A square tube, 60 mm outside with corner radius 9.6, guides the sliding idler of a rubber track. It runs 225 mm back from its mouth, and its axis is 47 mm above the flat steel top of the track beam. Two side supports, one against each flank of the tube, hold it to the beam. Design that support. Two ribs, 44 mm high and 26 mm wide at the foot, will be welded to its outer face and to the beam, and brace it sideways.

When a stone jams the track, the tube's axis takes 11.4 kN rearward. The idler, 139 mm ahead of the mouth, also presses down with 5.5 kN. A separate prop under the mouth will help, but do not count on it. Mud and water reach everything. We need 1,200 pieces a year.

The support works in its own plane, so a thin rectangle is enough: 120 long, 47 high and 4 thick, laser-cut from S235, tumbled and welded.

Its top edge lies at the height of the tube's axis, on the flat of the flank and well away from the rounded corners, where a fillet weld is easy to lay. It starts 25 mm behind the mouth, so its middle is 224 mm behind the idler.

There the downward load gives 5.5 x 224 = 1,232 N m. At the top edge the two supports share all of it with a modulus of 2 x 4 x 120² / 6 = 19,200 mm³, or 64 MPa. At the foot the rearward thrust works against it with 11.4 x 47 = 536 N m, and the remaining 696 N m give 36 MPa. Shear from the thrust is 12 MPa. The steel yields at 235 MPa. The upper corners have a radius of 2.

The model, in build123d:

```python
"""Guide cheek, lying flat: x runs forward from its rear end, y up from the beam's top.

IDLER_Z and DECK_Z are heights above the ground, CHEEK_YS distances ahead of the track sprocket's axis.
"""

from build123d import *

IDLER_Z = 254
THIN = 4
DECK_Z = 207
CHEEK_YS = (1005, 1125)


def outline(points, plane=Plane.XY):
    """A sketch through points (u, v) or (u, v, corner radius)."""
    with BuildSketch() as sketch:
        with BuildLine():
            Polyline([p[:2] for p in points], close=True)
        make_face()
        for p in points:
            if len(p) == 3:
                fillet(sketch.vertices().sort_by_distance((*p[:2], 0))[0], p[2])
    face = sketch.face()
    return plane * (face if face.normal_at().Z > 0 else -face)


GUIDE_CHEEK = [(0, 0), (CHEEK_YS[1] - CHEEK_YS[0], 0), (CHEEK_YS[1] - CHEEK_YS[0], IDLER_Z - DECK_Z, 2), (0, IDLER_Z - DECK_Z, 2)]
points = GUIDE_CHEEK
thickness = THIN
holes = ()

with BuildPart() as part:
    extrude(outline(points), amount=thickness)
    for x, y, d in holes:
        with Locations((x, y, thickness)):
            Hole(d / 2)

result = part.part
```
